Please design the middle section of a servo's case. Datum: middle of the body, x toward the lead, z up from the servo's underside.

Covers of 40 × 20 mm with 1.2 mm corners meet it at z 3.8 and 23.8. The lower has a lip 38.3 × 18.3 mm, 1 mm high. A gear deck of the same outline rests in the upper end, underside at z 22.6. The motor, 17 mm across, stands at x −9.8 and sheds 2.4 W into your part. A potentiometer 16.6 mm wide hangs at x 9.9, with board components below it.

Four 2 mm screws pass through at (±17.6, ±7.6). Two M1.6 screws from above end in your part at (3.4, ±7.9), tips at z 20.3. Everything passes a 41 × 21 mm opening. We need 50,000 a year, and later versions will be a few millimetres shorter.

Heat and the shorter versions settle the process: an extrusion in 6063-T6 conducts well, and a new length is only a new saw cut. A die casting would need a tool for each.

The section has two hollows. One is the motor's cradle, extruded 0.25 mm a side too small and bored to 17.2 mm, so 0.1 mm is left round the motor. A 1.3 mm wall parts it from the bay. The 2.3 mm screw channels open into these hollows, so the die needs no thin core for each.

Both ends are rebated 1.2 mm deep to 38.4 × 18.4 mm. That locates deck and lip with 0.05 mm a side and leaves a 0.8 mm rim. Solid ports 3.6 mm wide take the M1.6 threads, which hold 2.3 mm of screw.

Walls are 1.4 mm along the bay. A panel on one side stands 0.15 mm proud, which makes 20.15 mm in all. The part is anodised.

The model, in build123d:

```python
"""Middle case."""

import math
from build123d import *

LENGTH, WIDTH, CORNER_R = 40, 20, 1.2
CASE_Z, CASE_TOP = 3.8, 23.8
RIM, REBATE, REBATE_R = 0.8, 1.2, 1.5  # the rebates that locate deck and bottom cover
CASE_WALL = 1.4
PANEL_X, PANEL_Z, PANEL_L, PANEL_W, PANEL_H = 0.7, 13.6, 28, 9.8, 0.15
CRADLE_D, CRADLE_WALL, CRADLE_STOCK = 17.2, 1.3, 0.25
CHANNEL_D, CHANNEL_GAP, PORT_WALL, PORT_D, HORN_X, PROFILE_R = 2.3, 1.6, 1.25, 3.6, -14, 0.3
OUTPUT_X = 9.9
CENTRE_X = OUTPUT_X - 10.7
MOTOR_X = CENTRE_X - 9
TOP_SCREW_X = 3.4
TOP_SCREW_Y = 7.9
TOP_SCREW = dict(d=1.6, length=18, head_d=2.6, head_h=1)
CASE_SCREW_X = 17.6
CASE_SCREW_Y = 7.6
TOP_TAP_DEPTH = 3.4
TOP_DRILL_D = 1.25
TOP_DRILL_DEPTH = 4.6
DECK_Z = CASE_TOP - REBATE
UP = (Align.CENTER, Align.CENTER, Align.MIN)
CORNERS = [(sx * CASE_SCREW_X, sy * CASE_SCREW_Y) for sx in (-1, 1) for sy in (-1, 1)]
TOP_SCREWS = [(TOP_SCREW_X, sy * TOP_SCREW_Y) for sy in (-1, 1)]


def level(z):
    return Plane.XY.offset(z)


def case_profile(cradle_d=CRADLE_D):
    """The extruded section: motor cradle, screw channels and the bay for board and potentiometer."""
    inner_l, inner_w = LENGTH - 2 * CASE_WALL, WIDTH - 2 * CASE_WALL
    with BuildSketch() as voids:
        with Locations((HORN_X, 0)):
            Rectangle(HORN_X + CASE_SCREW_X, 2 * CASE_SCREW_Y + CHANNEL_D, align=(Align.MAX, Align.CENTER))
        with Locations((MOTOR_X, 0)):
            Rectangle(inner_l / 2 - MOTOR_X, inner_w, align=(Align.MIN, Align.CENTER))
            Circle(CRADLE_D / 2 + CRADLE_WALL, mode=Mode.SUBTRACT)
            Circle(cradle_d / 2)
        with Locations((-CASE_SCREW_X, 0)):
            SlotCenterToCenter(2 * CASE_SCREW_Y, CHANNEL_D, rotation=90)
        with Locations([(x, y + math.copysign(1, y)) for x, y in TOP_SCREWS]):
            SlotCenterToCenter(2, PORT_D, rotation=90, mode=Mode.SUBTRACT)
        with Locations(CORNERS[2:]):
            Circle(CHANNEL_D / 2 + PORT_WALL, mode=Mode.SUBTRACT)
            Circle(CHANNEL_D / 2)
        for x, y in CORNERS[2:]:
            with Locations((x, y)):
                Rectangle(CHANNEL_D + PORT_WALL, CHANNEL_GAP, rotation=180 + math.copysign(45, y), align=(Align.MIN, Align.CENTER))
        fillet([v for v in voids.vertices() if is_corner(voids.sketch_local, v)], PROFILE_R)
    with BuildSketch() as profile:
        RectangleRounded(LENGTH, WIDTH, CORNER_R)
        with Locations((PANEL_X, WIDTH / 2)):
            Rectangle(PANEL_L, 2 * PANEL_H)
        add(voids.sketch, mode=Mode.SUBTRACT)
    return profile.sketch


def is_corner(sketch, vertex):
    """Whether two edges of the sketch meet there at an angle."""
    ways = [e.tangent_at(t) for e in sketch.edges() for t in (0, 1) if (e.position_at(t) - Vector(vertex)).length < 1e-5]
    return abs(ways[0].dot(ways[1])) < 0.95


with BuildPart() as case:
    with BuildSketch(level(CASE_Z)):
        add(case_profile(CRADLE_D - 2 * CRADLE_STOCK))
    extrude(amount=CASE_TOP - CASE_Z)
    with Locations((MOTOR_X, 0, CASE_Z)):
        Cylinder(CRADLE_D / 2, CASE_TOP - CASE_Z, align=UP, mode=Mode.SUBTRACT)
    with BuildSketch(level(CASE_Z), level(DECK_Z)):
        RectangleRounded(LENGTH - 2 * RIM, WIDTH - 2 * RIM, REBATE_R)
    extrude(amount=REBATE, mode=Mode.SUBTRACT)
    with BuildSketch(Plane.XZ.offset(-WIDTH / 2)):
        with Locations((0, PANEL_Z)):
            Rectangle(LENGTH, LENGTH)
            Rectangle(LENGTH, PANEL_W, mode=Mode.SUBTRACT)
    extrude(amount=-2 * PANEL_H, mode=Mode.SUBTRACT)
    with Locations([(x, y, DECK_Z) for x, y in TOP_SCREWS]):
        Hole(TOP_SCREW["d"] / 2, TOP_TAP_DEPTH)
        Hole(TOP_DRILL_D / 2, TOP_DRILL_DEPTH)

result = case.part
```
